This is the floor of a drone's battery bay. It also carries the payload and braces the legs; one per drone, 300 a year. Datum: the drone's upright centre line, y toward the bay's open end; the bay's own centre lies at y 5.

- Side posts: M2.5 at (±78, ±52), pairs 7 mm apart along y. Front posts: M2.5 at (±29, -110), 7 apart along x.
- Drawer guides: M2.5 at x ±71.25, y -60, 5 and 70.
- Rail hangers: M2.5 at (±77.5, ±98), 12 apart along x, 170 N in all.
- Leg collars: M3 at (±125, ±55). Each pulls outward with 240 N in a hard landing. The legs' inner sides pass at x ±136.7.
- The drawer slides in along y, its underside 6 mm above the floor. Two sprung 3 mm pins at (±71.5, 108) reach 8 mm below that underside and lift by 3.5. They must ride up by themselves and drop in.

Posts, guides, hangers and legs all meet here, in one plane. A flat plate joins them without brackets: 2 mm phenolic laminate with carbon cloth, routed.

The body runs from y -113 to 117 and is 175 mm wide at its ends, 165 between the legs. Four ears, 22 mm wide, reach out to x ±135 for the collars, 1.7 mm short of the legs. At a collar's 3.2 mm hole, 240 N over (22 - 3.2) x 2 mm² is 6 MPa.

The drawer's pins hang level with the plate's underside, so they would strike its edge. A sloping flute, cut with a 10 mm round form, starts 2.3 mm below the top at the rear edge and runs out after 5.5 mm. It lifts each pin onto the plate, and the pin then drops into a 3.6 mm hole. That hole has 0.3 mm of play all round, which forgives a drawer that is not quite home.

CAD program (CadQuery, mm):

```python
"""Bay floor."""

from math import radians, tan
import cadquery as cq


def quarters(x, y):
    return [(x, y), (x, -y), (-x, y), (-x, -y)]


CLEAR = {2.5: 2.7, 3: 3.2}
PLATE_T = 2
BAY_W = 135
UPRIGHT_L = 108
UPRIGHT_T = 6
UPRIGHT_SCREW = 3.5
GUIDE_W = 7.5
GUIDE_Y = 5
GUIDE_SCREWS = (-65, 0, 65)
SIDE_UPRIGHT_AT = quarters(BAY_W / 2 + GUIDE_W + UPRIGHT_T / 2, 52)
FLOOR_FRONT, FLOOR_REAR, FLOOR_HALF, FLOOR_WAIST, FLOOR_R = -113, 117, 87.5, 82.5, 6
FRONT_UPRIGHT_AT = [(x, FLOOR_FRONT + UPRIGHT_T / 2) for x in (29, -29)]
EAR_W, EAR_TIP, EAR_TIP_R, EAR_OUTER_R, EAR_INNER_R = 22, 135, 8, 22, 8
PLUNGER_FLATS = 8
LOCK_AT = [(side * (BAY_W + PLUNGER_FLATS) / 2, 108) for side in (1, -1)]
RAMP_D, RAMP_L, RAMP_DEPTH = 10, 5.5, 2.3  # a sloping flute in the floor's rear edge lifts each pin as the drawer is pushed home
LOCK_HOLE = 3.6
RAIL_X = 77.5
HANGER_Y = 98
HANGER_SCREW = 6
SPLAY, STRUT_X, STRUT_Y = 20, 108, 55
COLLAR_T = 8
COLLAR_SCREW_X = -24.5
COLLAR_DROP = UPRIGHT_L + PLATE_T + COLLAR_T / 2
COLLAR_X = STRUT_X + COLLAR_DROP * tan(radians(SPLAY))


UPRIGHT_HOLES_AT = ([(x, y + s * UPRIGHT_SCREW) for x, y in SIDE_UPRIGHT_AT for s in (1, -1)]
                    + [(x + s * UPRIGHT_SCREW, y) for x, y in FRONT_UPRIGHT_AT for s in (1, -1)])
GUIDE_HOLES = [(side * (BAY_W + GUIDE_W) / 2, GUIDE_Y + y) for side in (1, -1) for y in GUIDE_SCREWS]
HANGER_AT = quarters(RAIL_X, HANGER_Y)
HANGER_HOLES = [(x + s * HANGER_SCREW, y) for x, y in HANGER_AT for s in (1, -1)]
COLLAR_HOLES = quarters(COLLAR_X + COLLAR_SCREW_X, STRUT_Y)


def ramp_axis(x):
    """The middle line of the flute behind a lock hole: its two ends, both clear of the floor."""
    slope = cq.Vector(0, -RAMP_L, RAMP_DEPTH)
    normal = cq.Vector(0, RAMP_DEPTH, RAMP_L).normalized()
    foot = cq.Vector(x, FLOOR_REAR, PLATE_T - RAMP_DEPTH) + normal * (RAMP_D / 2)
    return foot - slope * 0.1, foot + slope * 1.2


def floor_outline():
    """The floor's corners (x, y, radius)."""
    near, far = STRUT_Y - EAR_W / 2, STRUT_Y + EAR_W / 2
    ear = [(FLOOR_WAIST, near, EAR_INNER_R), (EAR_TIP, near, EAR_TIP_R), (EAR_TIP, far, EAR_TIP_R), (FLOOR_HALF, far, EAR_OUTER_R)]
    side = [(FLOOR_HALF, FLOOR_FRONT, FLOOR_R), *[(x, -y, r) for x, y, r in ear[::-1]], *ear, (FLOOR_HALF, FLOOR_REAR, FLOOR_R)]
    return [*side, *[(-x, y, r) for x, y, r in side[::-1]]]


corners = floor_outline()
floor = cq.Workplane("XY").polyline([(x, y) for x, y, r in corners]).close().extrude(PLATE_T)
for x, y, r in corners:
    floor = floor.edges("|Z").edges(cq.selectors.NearestToPointSelector((x, y, PLATE_T / 2))).fillet(r)

floor = (
    floor.faces(">Z").workplane(origin=(0, 0, 0))
    .pushPoints(UPRIGHT_HOLES_AT + GUIDE_HOLES + HANGER_HOLES).hole(CLEAR[2.5])
    .pushPoints(COLLAR_HOLES).hole(CLEAR[3])
    .pushPoints(LOCK_AT).hole(LOCK_HOLE)
)

for start, end in (ramp_axis(x) for x, y in LOCK_AT):
    along = end - start
    floor = floor.cut(cq.Workplane(obj=cq.Solid.makeCylinder(RAMP_D / 2, along.Length, start, along)))

result = floor
```
